In the base joint of a robot arm this part takes torque from the reducer to the next link, 20 a year. Measured along the axis from the plane where the two links part, a roller bearing's 40 mm bore runs from −13.5 to −3.5 mm, a seal lip for a 45 mm shaft runs from there to +0.5 mm, and the link's neck, bored 82 mm, slides over from +1 to +11.5 mm and has six radial holes for M4 screws at 6.5 mm, in two opposite groups of three, 45° apart within each group; the reducer's output is clamped on from behind through a disc that enters the bearing as far as −12 mm, by eight M5 × 16 screws of class 12.9 on a 24 mm circle that reach 8.5 mm past it. A 9 mm cable tube turns with it on the axis, peak torque is 107 N·m, and rain reaches the seal.

Three diameters have to run true to each other: 40 for the bearing, 45 for the seal and 82 for the link. Turning gives them on one piece of 6061.

The small end is solid apart from the 9 mm bore for the tube. Its M5 threads are 10 mm deep and have 5 mm of metal on either side. Tightened to 11 kN each, the screws grip with 8 × 11,000 × 0.15 × 0.012 = 158 N·m, above the 107 N·m peak. From there a 4 mm web leads to a rim 12 mm wide. The rim takes six radial M4 threads, 7.5 mm deep, which stay blind, so water can't follow them inward. At peak each carries 107/(6 × 0.041) = 435 N.

The front is recessed 6.5 mm inside the rim, which saves weight and leaves room for wires. Bare aluminium would wear under the lip, so its seat still needs hard anodising.

CAD program (build123d, mm):

```python
"""Large output flange."""

import functools
import math
from collections import namedtuple
from build123d import *

ANTENNA_THREAD = 15.875
DECK_Z = 167
BAND_FRONT = 12  # the band ends here
BAND_SHEET = 1
CAP_Z = (-3.5, 0.5)
FLANGE_BACK, FLANGE_WEB, FLANGE_FRONT = 1, 5, 11.5
FLANGE_SCREW_Z = 6.5
HALVES = (0, 180)  # a neck has two fans of screws, and a half of the band over each
HOUSING_FAN = 45
NECK_WALL = 4
Row = namedtuple("Row", "thread length tapped sunk fan")  # a neck's screws; sunk: below its round face; fan: how many stand in each
NECK_ROW, THIN_NECK_ROW = Row(4, 10, 7.5, 0.35, 3), Row(3, 8, 6.5, 0.1, 5)
SPLINE_PASS = 0.2  # a neck is bored at least this much wider than the circular spline that passes it
SLIP = 0.04  # play of a pilot, off its shaft
CLAMP_DISC, CLAMP_PILOT = 2.5, 1.5
SHIELD_PILOTS, SHIELD_FLANGE = (3, 2.5), 1.5  # in the gear housing, in the motor housing; between them
BEARING_SHIM = (21, 23.8, 0.9)  # picked to leave the motor's shaft 0.03 of end play, against the wave generator's thrust both ways
MOTOR_BEARING = (15, 24, 5)  # 6802
CABLE_TUBE = (7, 9)
BOARD_T = 1.6
PIN_SOCKET = (2.8, 3, 4)  # its hole in the board; its height and diameter above that
PLUG_PLAY = 0.2
CODE_DISC = (30, 3.2)
CODE_GAP = 1.4
BRAKE_FLANGE = 2


class Cartridge:
    """The sizes of one cartridge, and the heights that follow from them. stacked: the thickness of a shield that lies on the circular spline; shares: the pieces that it takes from its kin."""

    def __init__(self, name, d, band, fan, screw_z, bearing, seal, reducer, spline, cup, motor, collar, brake, grams, sheet=BAND_SHEET, stacked=0, kin=None, shares=()):
        self.name, self.d, self.screw_z, self.bearing, self.seal, self.grams = name, d, screw_z, bearing, seal, grams
        self.reducer, self.spline, self.cup, self.motor, self.collar, self.brake = reducer, spline, cup, motor, collar, brake
        self.sheet, self.stacked, self.kin, self.shares = sheet, stacked, kin, shares
        self.fan, self.neck, self.edge = fan, d - 2 * sheet, BAND_FRONT - band
        self.seat = self.neck - 2 * NECK_WALL  # of the flange
        self.bore = max(self.seat, spline.d + SPLINE_PASS)  # for the gear housing
        self.rim = max(self.bore - 1, spline.d - SPLINE_PASS) / 2  # of the housings behind their seat
        self.row = THIN_NECK_ROW if self.bore > self.seat else NECK_ROW
        self.bearing_z = CAP_Z[0] - bearing[2]
        self.cup_z = self.bearing_z - CLAMP_DISC
        self.spline_z = self.cup_z - cup.length
        self.spline_back = self.spline_z - spline.width
        self.shield_z = self.spline_back - 3
        self.gear_z = self.spline_z if stacked else self.shield_z + 1 - SHIELD_PILOTS[0]
        self.motor_z = self.spline_back - stacked if stacked else self.gear_z - SHIELD_FLANGE
        self.bore_z = self.motor_z - collar - 4 if self.bore > self.seat else self.edge - 5
        self.stack_z = self.motor_z + 0.5 - motor.overhang
        self.wall_z = self.stack_z - motor.stack - motor.overhang - 0.5
        self.journal_zs = (self.shield_z - MOTOR_BEARING[2], self.wall_z + 1 - MOTOR_BEARING[2])
        self.shim_z = self.journal_zs[1] - BEARING_SHIM[2]
        self.back_z = self.journal_zs[1] - 2
        self.board_z = self.back_z - BRAKE_FLANGE - brake.post
        self.plug_z = self.board_z + PIN_SOCKET[1] + PLUG_PLAY
        self.code_z = self.board_z + CODE_GAP
        self.end_z = self.board_z - BOARD_T - CODE_GAP - CODE_DISC[1]


Reducer = namedtuple("Reducer", "size ratio rated peak")  # N m, here and below
RingGear = namedtuple("RingGear", "d width circle screws teeth thread spigot", defaults=(3, 0))  # teeth: their pitch diameter
Cup = namedtuple("Cup", "length boss bore circle screws thread")
Motor = namedtuple("Motor", "d stack overhang gap bore rated peak leads wire")  # its three leads leave the winding this far from the axis
Brake = namedtuple("Brake", "name d coil length flat post torque grams")  # the motor's plug stands beside the flat
BIG_BRAKE, LIGHT_BRAKE, SLIM_BRAKE = Brake("Big", 56, 54, 14, 22, 18, 1.0, 150), Brake("Light", 56, 54, 14, 22, 18, 0.55, 150), Brake("Slim", 51, 38, 10, 18.5, 13, 0.3, 75)
MIDDLE_BRAKE = Brake("Middle", 56, 54, 12, 22, 16, 0.7, 130)
LARGE = Cartridge("Large", 92, 38, 45, -19, (40, 65, 10), (45, 52), Reducer(20, 100, 52, 107), RingGear(70, 7.5, 62, 16, 50.8), Cup(21.3, 32, 16, 24, 8, 5),
                  Motor(70, 10, 5, 51, 40, 0.75, 2.1, 28.5, 2), 18.5, BIG_BRAKE, (130, 56, 84, 193, 72, 93, 67))
MEDIUM = Cartridge("Medium", 85, 38, 45, -19, (30, 55, 10), (35, 42), Reducer(17, 100, 31, 70), RingGear(60, 6.5, 54, 16, 43.2), Cup(21.4, 27.2, 11, 19, 6, 5),
                   Motor(60, 10, 4.5, 43, 33, 0.5, 1.4, 25.2, 2), 3.5, LIGHT_BRAKE, (75, 30, 45, 140, 54, 70, 50))
SMALL = Cartridge("Small", 75, 28, 28, -10, (25, 41, 8), (30, 37), Reducer(14, 100, 10, 36), RingGear(50, 6, 44, 8, 35.6), Cup(18.5, 23, 11, 17, 6, 4),
                  Motor(50, 8, 4, 35, 26, 0.25, 0.7, 21.4, 1.2), 3.5, SLIM_BRAKE, (45, 18, 27, 85, 33, 29, 21))
HEAVY = Cartridge("Heavy", LARGE.d, 38, 45, -19, LARGE.bearing, LARGE.seal, Reducer(25, 160, 87, 229), RingGear(85, 10, 75, 16, 63.5, 4, 67), Cup(21.8, 40, 20, 30, 8, 5),
                  LARGE.motor._replace(peak=1.125), 3.5, MIDDLE_BRAKE, (210, 84, 126, 193, 72, 93, 67),
                  sheet=0.5, stacked=5.5, kin=LARGE, shares=("bearing cap", "lip seal", "roller outer", "roller inner", "ring shim", "cable tube"))
COMPACT = Cartridge("Compact", MEDIUM.d, 38, 45, -19, (35, 60, 10), (40, 47), Reducer(20, 160, 52, 120), LARGE.spline._replace(spigot=54), LARGE.cup,
                    MEDIUM.motor._replace(peak=0.8), MEDIUM.collar, LIGHT_BRAKE, (130, 56, 84, 140, 54, 80, 58),
                    stacked=5.6, kin=MEDIUM, shares=("motor housing", "cable tube", "band"))
CARTRIDGES = (LARGE, HEAVY, COMPACT, MEDIUM, SMALL, SMALL)
ARM_Y = -502
SHOULDER_HEIGHT = 267
UPPER_ARM = (53.5, 284.5)  # J2 to J3: ahead, up
FOREARM = (77.5, 342.5)  # J3 to J5: ahead, down
WRIST = (76, 97)  # J5 to the tool flange: ahead, down
POSE = (-7.5, 36, -55.5, 0, 19.5, -10)
PARTINGS = (125, 66, 56, 171, 2, 61)  # where each pair of links parts, along their axis
CUT = Mode.SUBTRACT


def polar(radius, count, start=0):
    return [(radius * math.cos(a), radius * math.sin(a)) for a in (math.radians(start + 360 * k / count) for k in range(count))]


def outline(points):
    """A face through corners (x, y), or (x, y, radius) where the corner is rounded."""
    with BuildSketch(mode=Mode.PRIVATE) as sketch:
        turn = sum(a[0] * b[1] - b[0] * a[1] for a, b in zip(points, [*points[1:], points[0]]))
        Polygon(*[p[:2] for p in points[::1 if turn > 0 else -1]], align=None)
        for x, y, radius in (p for p in points if len(p) > 2):
            fillet(sketch.vertices().sort_by_distance((x, y, 0))[0], radius)
    return sketch.sketch.face()


def turned(profile, plane=Plane.XY, mode=Mode.ADD):
    """Feature: a profile of (radius, height), revolved about the plane's normal."""
    revolve(plane * (Plane.XZ * outline(profile)), Axis(plane.origin, plane.z_dir), mode=mode)


def facing(angle):
    """The plane through the z axis that looks out at an angle; its spots are (z, aside), its heights radii."""
    return Plane((0, 0, 0), x_dir=(0, 0, 1), z_dir=(*polar(1, 1, angle)[0], 0))


Bore = namedtuple("Bore", "at along d depth kind through sink")
PITCH = {2: 0.4, 2.5: 0.45, 3: 0.5, 4: 0.7, 5: 0.8, 6: 1, 8: 1.25, 10: 1.5, 12: 1.75, ANTENNA_THREAD: 2.309}


def bores(spots, d, start, end, plane=Plane.XY, kind="drill", through=True, sink=0):
    return [Bore(plane.from_local_coords((x, y, start)), plane.z_dir * math.copysign(1, end - start), d, abs(end - start), kind, through, sink) for x, y in spots]


def tapped(spots, thread, start, end, plane=Plane.XY, through=False):
    return bores(spots, thread, start, end, plane, "tap", through)


def seats(listed, below=0.0):
    """Where the screw of each hole stands."""
    return [Location(Plane(h.at + h.along * below, z_dir=-h.along)) for h in listed]


def drilled(listed):
    """Feature: machined holes, with their countersinks and, if blind, the drill's point."""
    tools = []
    for hole, seat in zip(listed, seats(listed)):
        r, z = hole.d / 2, -hole.depth
        side = [(hole.sink / 2, 0.3), (hole.sink / 2, 0), (r, r - hole.sink / 2)] if hole.sink else [(r, 0.3)]
        side.append((r, z))
        if hole.kind == "tap" and not hole.through:
            r, z = r - PITCH[hole.d] / 2, z - 2 * PITCH[hole.d]
            side += [(r, -hole.depth), (r, z)]
        section = Face(Wire.make_polygon([(x, 0, y) for x, y in [(0, 0.3), *side, (0, z - 0.6 * r * (not hole.through))]]))
        tools.append(seat * Solid.revolve(section, 360, Axis.Z))
    add(tools, mode=CUT)


def neck_row(j, z):
    """The screws at a height, and the radius of the seat that they enter."""
    return (NECK_ROW, j.seat / 2) if z > 0 else (j.row, j.bore / 2)


def neck_angles(j, z):
    """The gaps between the fans face the limb, where no driver would reach."""
    each_way = neck_row(j, z)[0].fan // 2
    return [half + n / each_way * (j.fan if z > 0 else HOUSING_FAN) for half in HALVES for n in range(-each_way, each_way + 1)]


def neck_threads(j, z):
    row, seat = neck_row(j, z)
    return [h for a in neck_angles(j, z) for h in tapped([(z, 0)], row.thread, seat, seat - row.tapped, facing(a))]


def cup_spots(j):
    return polar(j.cup.circle / 2, j.cup.screws)


def output_flange_holes(j):
    return tapped(cup_spots(j), j.cup.thread, j.bearing_z + CLAMP_PILOT, j.bearing_z + 11.5) + neck_threads(j, FLANGE_SCREW_Z)


@functools.cache
def make_output_flange(j):
    r, hub, bore = (j.seat - SLIP) / 2, j.bearing[0] / 2, CABLE_TUBE[1] / 2
    end = j.bearing_z + CLAMP_PILOT
    with BuildPart() as flange:
        turned([(bore, end), (hub - 0.5, end), (hub, end + 0.5), (hub, CAP_Z[0]), (j.seal[0] / 2 - 0.3, CAP_Z[0]), (j.seal[0] / 2, CAP_Z[0] + 0.6), (j.seal[0] / 2, FLANGE_BACK),
                (r, FLANGE_BACK), (r, FLANGE_FRONT - 0.7), (r - 0.7, FLANGE_FRONT), (r - 12, FLANGE_FRONT), (r - 12, FLANGE_WEB), (bore + 0.5, FLANGE_WEB), (bore, FLANGE_WEB - 0.5)])
        drilled(output_flange_holes(j))
    return flange.part


def joint_plane(origin, along, x_dir=(1, 0, 0)):
    return Plane(origin, x_dir=x_dir, z_dir=along)


BACKWARD, LEFT, UPWARD, DOWNWARD = (-1, 0, 0), (0, 1, 0), (0, 0, 1), (0, 0, -1)
HOLDS = [joint_plane((0, 0, SHOULDER_HEIGHT - PARTINGS[0]), UPWARD), joint_plane((0, PARTINGS[1], 0), LEFT), joint_plane((UPPER_ARM[0], PARTINGS[2], UPPER_ARM[1]), LEFT),
         joint_plane((FOREARM[0], 0, -PARTINGS[3]), DOWNWARD, BACKWARD), joint_plane((0, PARTINGS[4], 0), LEFT, BACKWARD), joint_plane((WRIST[0], 0, -PARTINGS[5]), DOWNWARD, (-1, -1, 0))]
TURNS = [joint_plane((0, 0, -PARTINGS[0]), UPWARD, LEFT), joint_plane((0, PARTINGS[1], 0), LEFT), joint_plane((0, PARTINGS[2], 0), LEFT, (4, 0, 3)),
         joint_plane((0, 0, FOREARM[1] - PARTINGS[3]), DOWNWARD), joint_plane((0, PARTINGS[4], 0), LEFT, UPWARD), Plane.XY]
DECK = Pos(0, ARM_Y)
LINKS = [DECK * Pos(0, 0, DECK_Z) * Rot(0, 0, -90)]
for step in (Pos(0, 0, SHOULDER_HEIGHT) * Rot(0, 0, POSE[0]), Rot(0, POSE[1], 0), Pos(UPPER_ARM[0], 0, UPPER_ARM[1]) * Rot(0, POSE[2], 0), Pos(FOREARM[0], 0, -FOREARM[1]) * Rot(0, 0, -POSE[3]),
             Rot(0, POSE[4], 0), Location(joint_plane(HOLDS[5].origin, DOWNWARD, (0, -1, 0))) * Rot(0, 0, POSE[5])):
    LINKS.append(LINKS[-1] * step)
TURNING = [(link * Location(plane), j) for link, plane, j in zip(LINKS[1:], TURNS, CARTRIDGES)]

result = [make_output_flange(j) for at, j in TURNING[:1]][0]
```
